Side plate of a skiing robot's right hip, on the side toward the other leg. It carries the thigh's drive.

- Datum: midway between the two thigh pivots, which lie at x = ±75 mm on a level line; x forward, z up.
- Front pivot: drive on the plate's face toward the other leg. Housing 85 mm, pilot 56 mm, six M5 threads on a 75 mm circle, the first level. 176 N m peak.
- Rear pivot: flanged bush, 18 mm outside, 7 mm long with its 1 mm flange, which faces the leg.
- Hip block, on the leg's side: top at z = 40, M5 threads at x = 0 and ±25, 6 mm dowels at x = ±36, all at z = 31.
- A brace: two M4 threads at x = 20, z = -3 and 11.
- A cradle floor turns above, its underside at z = 42.5. Padded posts hang from it to z = 30, and must meet the plate's edge region at x = -51 as the swivel's stop.
- Wet snow. One a year.

The bush's body is 6 mm long, so the plate is 6 mm thick, of 6061-T6. It is laser-cut, and the drive's and the bush's seats are bored in one set-up, because their distance sets how freely the links move.

The outline is a belt round the pivots: 45 mm radius at the drive and 33 mm at the bush. The 45 mm leaves 1.9 mm outside the drive's countersinks. A flat top at z = 40 passes 2.5 mm under the cradle floor. It runs back to x = -54, where its 8 mm corner begins, so the stop posts at x = -51 meet full plate and not a corner.

At peak, the drive loads each of its six screw positions with 176 / (6 × 0.0375) = 782 N. Two dowel holes take the leg's moments into the hip block, and three countersunk M5 screws clamp it.

Between the pivots the plate carries less, so a pocket 64 x 41 mm and 3.5 mm deep lightens its inner face.

The part in OpenSCAD (millimetres):

```openscad
// Right inner hip plate: x forward, y down; z = 0 is the face on the leg's side, and z runs toward the other leg.

$fn = 96;
eps = 0.01;

CLEARANCE = [[2.5, 2.9], [3, 3.4], [4, 4.5], [5, 5.5], [6, 6.6]];
SUNK_HEAD = 2.24;  // ISO 10642: head across, in diameters
LEAD = 0.5;  // lead-in chamfer
PLATE = 6;

// Drive
pilot = 56;
pcd = 75;

PIVOTS = 150;
ROOM_R = 6.5;

// Flanged bush, of steel strip lined with bronze and PTFE, ISO 3547: seat H7, shaft f7
bush_bore = 16;
bush_wall = 1;
bush_seat_d = bush_bore + 2 * bush_wall;

PLATE_R = 33;
DRIVE_PLATE_R = 45;
HIP_TOP = 40;
HIP_CROWN = 62;
HIP_BLOCK_H = 18;
HIP_SCREWS = [-25, 0, 25];
HIP_DOWELS = [-36, 36];
BRACE_PITCH = 14;
HIP_BRACE = [20, 4];
PLATE_POCKET = 3.5;  // deep, in the inner faces of the hip and knee plates
HIP_POCKET = [-54, 10, -25, 16];  // x from and to, z from and to
DOWEL_D = 6;

REAR = [-PIVOTS / 2, 0];
FRONT = [PIVOTS / 2, 0];

brace_screws = [for (v = [-BRACE_PITCH / 2, BRACE_PITCH / 2]) HIP_BRACE + [0, v]];
HIP_PLATE_SCREWS = [for (u = HIP_SCREWS) [u, HIP_TOP - HIP_BLOCK_H / 2]];
HIP_PLATE_DOWELS = [for (u = HIP_DOWELS) [u, HIP_TOP - HIP_BLOCK_H / 2]];

function ring(pcd, count, centre = [0, 0]) =
    [for (k = [0 : count - 1]) centre + pcd / 2 * [cos(360 * k / count), sin(360 * k / count)]];

// Places on the top face; tools cut down from it
module top(points) {
    for (p = points) translate([p[0], p[1], PLATE]) children();
}

// Places on the face at z = 0; tools cut up from it
module under(points) {
    for (p = points) translate([p[0], p[1], 0]) mirror([0, 0, 1]) children();
}

module drill(d, depth) {
    translate([0, 0, -depth - eps]) cylinder(d = d, h = depth + 2 * eps);
}

module cone(d, outer) {
    h = (outer - d) / 2;
    translate([0, 0, -h - eps])
        cylinder(r1 = d / 2 - eps, r2 = outer / 2 + eps, h = h + 2 * eps);
}

module sink(size, depth) {
    d = lookup(size, CLEARANCE);
    drill(d, depth);
    cone(d, SUNK_HEAD * size);
}

// An H7 bore with its lead-in.
module seat(d, depth, lead = LEAD) {
    drill(d, depth);
    cone(d, d + 2 * lead);
}

module window(u0, u1, v0, v1, r) {
    offset(r = r) offset(delta = -r)
        translate([u0, v0]) square([u1 - u0, v1 - v0]);
}

module plate_outline() {
    difference() {
        union() {
            hull() {
                translate(REAR) circle(PLATE_R, $fn = 192);
                translate(FRONT) circle(DRIVE_PLATE_R, $fn = 192);
            }
            window(-HIP_CROWN, HIP_CROWN, 0, HIP_TOP, 8);
        }
        translate([-PIVOTS, HIP_TOP]) square([2 * PIVOTS, HIP_TOP]);
    }
}

// The bore and screw holes of a plate that carries a drive on its top face.
module drive_seat(centre) {
    top([centre]) seat(pilot, PLATE);
    under(ring(pcd, 6, centre)) sink(5, PLATE);
}

module left_inner_hip_plate() {
    difference() {
        linear_extrude(PLATE) plate_outline();

        translate([0, 0, -eps])
            linear_extrude(PLATE_POCKET + eps)
                window(HIP_POCKET[0], HIP_POCKET[1], HIP_POCKET[2], HIP_POCKET[3], ROOM_R);

        // Its lead-in clears the bend under the flange.
        under([REAR]) seat(bush_seat_d, PLATE, bush_wall);

        drive_seat(FRONT);
        top(brace_screws) sink(4, PLATE);
        top(HIP_PLATE_SCREWS) sink(5, PLATE);
        under(HIP_PLATE_DOWELS) seat(DOWEL_D, PLATE);
    }
}

mirror([0, 1, 0]) left_inner_hip_plate();
```
